A climbing robot carries its electronics in this box, outdoors in rain and grease; 60 are needed yearly. From the centre of its back (x across, y up, z outward, mm), the back meets M4 threads at (±36,−16/46), a 76 × 12 heat bar at (0,32.5), 22 mm grommets for 3 mm walls at (±44,8) and a 12 mm socket at (8,−52), while boards lie at z = 10 on screws at (±44,31/45) and (±28,−39/9), and a 120 × 130 lid closes at z = 48 by M3 screws at (±54.5,±59.5). In (x,z), the top takes 12 mm sockets at (2,34), (36,34) and (−20,26) and a 6.35 mm aerial at (−42,22), the bottom takes another box by M3 screws at (2,34) and (−42,22) with a 22 × 20 cable opening at (−20,32), turned 8° with its +x end toward the back, and the +x side takes, in (y,z), a 12 mm socket at (−8,24) and a 16 mm one at (43,35).

Sixty boxes with openings in five faces don't pay for a mould with slides, so this is printed in ASA, open side up, and painted to close the layers. Walls and floor are 3 mm, which is what the grommets grip.

The rim has a seat 1.4 mm deep behind a 1 mm lip, so a foam gasket is squeezed by a set amount and can't creep outward. Solid corner posts take heat-set M3 inserts. Boards stand on 7 mm bosses with 2.3 mm pilots for tapping screws, high enough for the heat bar to pass beneath.

The bar comes through a 77 × 13 mm window. Round it the underside is recessed 1.4 mm for a foam frame, which leaves 1.6 mm of floor.

The two screw holes in the bottom wall lie straight under the holes of a socket and the aerial. With those left out, a long driver reaches through the top wall.

The model, in CadQuery:

```python
"""Control box."""

import cadquery as cq

FRAME_Y = 76
BACK_T = 5
PRINT_PLAY = 0.2
MOUNT_Z = 17.5
BOX_W, BOX_H, BOX_DEPTH, BOX_Z, BOX_WALL, BOX_CORNER, LID_H = 120, 130, 60, -15, 3, 3, 12
BOX_RIM = BOX_DEPTH - LID_H
LID_SCREW_INSET = 5.5
LID_POST_D = 10
GASKET_SEAT = 1.4
GASKET_LIP = 1
BOX_SCREWS = [(x, y) for x in (-36, 36) for y in (-16, 46)]
LINK_WAY = (44, 8)
WAY_D = 22
PANEL_HOLE = 12.3
LEAD_DEPTH = 34
FRONT_LEADS = (2, 36)
FLOOR_LEAD, COUNTER_LEAD, DATA_AT = (8, -52), (-20, 26), (-8, 24)
RED_PLUG = (43, 35)
AERIAL_AT = (-42, 22)
BOARD_Z = 10
DRIVER_AT = (0, 38)
DRIVER_HOLES = (88, 14)
HEAT_BAR = (76, 12, 8)
HEAT_BAR_AT = (0, MOUNT_Z - BOX_Z)
HEAT_WINDOW, FRAME_SEAL_W = (HEAT_BAR[0] + 1, HEAT_BAR[1] + 1), 2.5
CONTROL_AT = (0, -15)
CONTROL_HOLES = (56, 48)
AMP_BOX_AT = (-18, -116)
AMP_BOX_TURN = 8
AMP_WINDOW_AT = (-1.5, 3)
AMP_WINDOW = (22, 20)
CLEARANCE = {3: 3.4, 4: 4.5, 5: 5.5, 6: 6.6}
TAPPING_PILOT = 2.3


def corners(width, height, about=(0, 0)):
    return [(about[0] + x * width / 2, about[1] + y * height / 2) for x in (-1, 1) for y in (-1, 1)]


BOX_Y = FRAME_Y + BACK_T
LID_SCREWS = corners(BOX_W - 2 * LID_SCREW_INSET, BOX_H - 2 * LID_SCREW_INSET)


def wall(side, along, depth):
    """A place on the outside of a box's wall, looking outward."""
    x, y = {"top": (0, 1), "bottom": (0, -1), "+x": (1, 0), "-x": (-1, 0)}[side]
    return cq.Plane((x * BOX_W / 2 if x else along, y * BOX_H / 2 if y else along, depth), normal=(x, y, 0))


FRONT_PORTS = [
    *[wall("top", x, LEAD_DEPTH) for x in FRONT_LEADS],
    cq.Plane((*FLOOR_LEAD, 0), normal=(0, 0, -1)),
    wall("top", *COUNTER_LEAD),
    wall("+x", *DATA_AT),
]
AMP_SCREWS = [(FRONT_LEADS[0], LEAD_DEPTH), AERIAL_AT]  # in line with the ports in the top wall
HINGE_WAYS, LATCH_WAY = [LINK_WAY, (-LINK_WAY[0], LINK_WAY[1])], (-LINK_WAY[0], LINK_WAY[1])  # this box's grommet holes are HINGE_WAYS[0] and LATCH_WAY
DRIVER_SCREWS = corners(*DRIVER_HOLES, DRIVER_AT)
CONTROL_SCREWS = corners(*CONTROL_HOLES, CONTROL_AT)


def rounded_blocks(width, height, radius, depth, z=0, places=((0, 0),)):
    """Upright blocks with rounded corners, standing at z."""
    return (
        cq.Workplane("XY", origin=(0, 0, z))
        .pushPoints(list(places))
        .rect(width, height)
        .extrude(depth)
        .edges("|Z")
        .fillet(radius)
    )


def pegs(d, places, z, depth):
    """Upright cylinders at places, from z."""
    return cq.Workplane("XY", origin=(0, 0, z)).pushPoints(places).circle(d / 2).extrude(depth)


def box_room():
    """The inside of box and lid, between the four screw posts."""
    post = 2 * LID_SCREW_INSET + LID_POST_D
    return (
        cq.Workplane("XY", origin=(0, 0, BOX_WALL))
        .rect(BOX_W - 2 * BOX_WALL, BOX_H - 2 * BOX_WALL)
        .extrude(BOX_RIM)
        .cut(rounded_blocks(post, post, LID_POST_D / 2, BOX_RIM, BOX_WALL, corners(BOX_W, BOX_H)))
    )


def seal_frame(window, at, play=0):
    """The room for the foam frame round a window."""
    width, height = [side + 2 * (FRAME_SEAL_W + play) for side in window]
    return rounded_blocks(width, height, FRAME_SEAL_W + play, GASKET_SEAT, places=[at])


def box_shell(bosses, wall_holes, ways):
    box = rounded_blocks(BOX_W, BOX_H, BOX_CORNER, BOX_RIM).faces("<Z").edges().chamfer(0.5)
    box = box.cut(box_room())
    # the gasket's seat
    box = box.cut(
        rounded_blocks(
            BOX_W - 2 * GASKET_LIP, BOX_H - 2 * GASKET_LIP, BOX_CORNER - GASKET_LIP, GASKET_SEAT, BOX_RIM - GASKET_SEAT
        )
    )
    box = box.cut(pegs(4, LID_SCREWS, BOX_RIM - GASKET_SEAT, -9))  # M3 heat-set inserts
    box = box.union(pegs(7, bosses, BOX_WALL, BOARD_Z - BOX_WALL))
    box = box.cut(pegs(TAPPING_PILOT, bosses, BOARD_Z, -(BOARD_Z - 1.4)))
    for d, places in ((WAY_D, ways), (CLEARANCE[4], BOX_SCREWS)):
        box = box.cut(pegs(d, places, 0, BOX_WALL))
    # the heat bar stands through the floor, with a seal round it
    box = box.cut(cq.Workplane("XY").center(*HEAT_BAR_AT).rect(*HEAT_WINDOW).extrude(BOX_WALL))
    box = box.cut(seal_frame(HEAT_WINDOW, HEAT_BAR_AT, PRINT_PLAY))
    for d, place in wall_holes:
        box = box.cut(cq.Workplane(place).circle(d / 2).extrude(-(BOX_WALL + 0.5)))
    return box


walls = [
    *[(PANEL_HOLE, place) for place in FRONT_PORTS],
    (16.3, wall("+x", *RED_PLUG)),
    (6.5, wall("top", *AERIAL_AT)),
    *[(CLEARANCE[3], wall("bottom", *at)) for at in AMP_SCREWS],
]
amp_window = (
    cq.Workplane(cq.Plane((AMP_BOX_AT[0], -BOX_H / 2, -AMP_BOX_AT[1] - BOX_Y), (1, 0, 0), (0, 1, 0)))
    .transformed(rotate=(0, 0, AMP_BOX_TURN))
    .center(*AMP_WINDOW_AT)
    .rect(*AMP_WINDOW)
    .extrude(BOX_WALL)
)

result = box_shell([*DRIVER_SCREWS, *CONTROL_SCREWS], walls, [HINGE_WAYS[0], LATCH_WAY]).cut(amp_window)
```
